A rubber flap hangs behind the mower's blade to stop thrown stones. It needs something to press its top edge evenly against the deck.

The deck ends in an upright steel face, flat from 6 to 45 mm below the deck's top. The flap is 3 mm thick and 540 mm wide. Four M6 flange bolts, 14.2 mm across the flange, go through everything into nuts in the deck, 28 mm below the top, at 80 and 240 mm each side of the middle.

A stone or a clump of grass may push outward with 100 N midway between two bolts. It sits in wet clippings, and hands reach it when the flap is changed. 500 a year.

The 160 mm between bolts sets the thickness. With 100 N in the middle the strip sees 100 × 160 / 4 = 4 N m. At 24 mm wide, 3 mm S235 takes it at 111 MPa; 2 mm would reach 250 and stay bent, and the rubber would gape there.

The width of 24 mm gives the bolt flanges almost 5 mm on each side and ends 5 mm above the lower edge of the deck's face. The strip is as long as the flap, 540 mm, so the outer corners are held too, 30 mm beyond the last bolts.

It is a flat laser-cut piece with 6.6 mm holes and 4 mm corners. The edges are broken 0.3 mm for the fitter's hands, and zinc plating faces the wet grass.

The part in build123d (millimetres):

```python
"""Flap strip. x = 0 is its middle, y = 0 the bolts' line, 28 mm below the deck's top, with y up; z = 0 lies against the flap."""

import math
from collections import Counter
from build123d import *

PANEL = 3
EDGE_BREAK = 0.3  # on the cut edges of the panels that a hand meets
CLEAR = {3: 3.4, 4: 4.5, 5: 5.5, 6: 6.6, 8: 9, 10: 11}  # clearance holes
FLAP_HALF = 270
FLAP_STRIP = 24
FLAP_BOLTS = (-240, -80, 80, 240)


def flap_strip_blank():
    with BuildPart() as strip:
        with BuildSketch():
            RectangleRounded(2 * FLAP_HALF, FLAP_STRIP, 4)
        extrude(amount=PANEL)
        with Locations(*[(x, 0) for x in FLAP_BOLTS]):
            Hole(CLEAR[6] / 2)
    return strip.part


blank = flap_strip_blank()
t = PANEL

with BuildPart() as piece:
    add(blank)
    sides = [face for face in piece.faces() if 2 * face.area > t * sum(edge.length for edge in face.edges())]  # wider than the cut faces
    rims = [edge for edge, count in Counter(edge for face in sides for edge in face.edges()).items() if count == 1]
    chamfer([edge for edge in rims if edge.length > (math.pi * CLEAR[10] + 1 if edge.is_closed else t)], EDGE_BREAK)  # the outline, not the screw holes

result = piece.part
```
